Folding GPS mast on a quadcopter: a nut that slides down over the hinge must lock it upright, by hand.

Heights are from the shoulder on the hinge's foot where the nut lands.
- The shoulder is 12 mm across, with two flats 10 mm apart. From it a fork 9 mm across rises 3.5 mm, its last 1.5 mm tapered. The nut must enclose it without play that can be felt.
- The mast's stem has an M7 x 1 thread from 6 to 14.5 mm.
- Above the stem a 4 mm rod goes on up, with a cable wound loosely round it.
- Backed off 6 mm, the nut must clear the fork and stay on its thread. In that position the folded mast's axis lies 6.5 mm above a flat plate.
- A 10 N knock acts 165 mm up.
- 5,000 a year, outdoors.

All its working faces are round and share one axis, so the nut is turned from 6061-T6 bar.

The lower 5.5 mm is a skirt with a 9.1 mm bore, 0.05 mm clear of the fork all round. Its end lands on the shoulder, and tightening pulls the stem up against the hinge, so no looseness is left in the joint. The outside is 12 mm, matching the shoulder. That also leaves 0.5 mm above the plate when the mast is folded.

The thread is 9.5 mm long and covers the whole of the stem's thread when locked. After six turns the skirt is 2.5 mm above the fork, with 3 mm of thread still engaged.

Above the thread the bore narrows to 4.3 mm round the rod. From 9.5 mm up, the outside tapers from 12 to 7 mm, so only a 1.5 mm step round the rod is left for the cable to catch on. The whole nut is 20.5 mm long, enough for two fingers.

The model, in CadQuery:

```python
"""Mast nut, as locked. z = 0 is the plate's upper face, 10.5 mm below the shoulder."""

import cadquery as cq

MAST_D = 12
FORK_D = 9
FORK_Z0 = 10.5
STEM_D = 7
STEM_PITCH = 1
NUT_SKIRT = 16
NUT_CONE_Z = 20
NUT_Z1 = 31
NUT_TOP_D = 7
NUT_THREAD_Z, NUT_DRILL_Z, NUT_BORE = 25.5, 27.2, 4.3


def revolved(*profile):
    return cq.Workplane("XZ").polyline(profile).close().revolve(360, (0, 0, 0), (0, 1, 0))


NUT_OUTSIDE = [(MAST_D / 2 - 0.3, FORK_Z0), (MAST_D / 2, FORK_Z0 + 0.3), (MAST_D / 2, NUT_CONE_Z), (NUT_TOP_D / 2, NUT_Z1)]


def make_mast_nut():
    skirt, core = FORK_D / 2 + 0.05, (STEM_D - STEM_PITCH) / 2
    return revolved(*NUT_OUTSIDE, (NUT_BORE / 2, NUT_Z1), (NUT_BORE / 2, NUT_DRILL_Z), (core, NUT_DRILL_Z), (core, NUT_THREAD_Z), (STEM_D / 2, NUT_THREAD_Z),
                    (STEM_D / 2, NUT_SKIRT), (skirt, NUT_SKIRT), (skirt, FORK_Z0 + 0.3), (skirt + 0.3, FORK_Z0))


result = make_mast_nut()
```
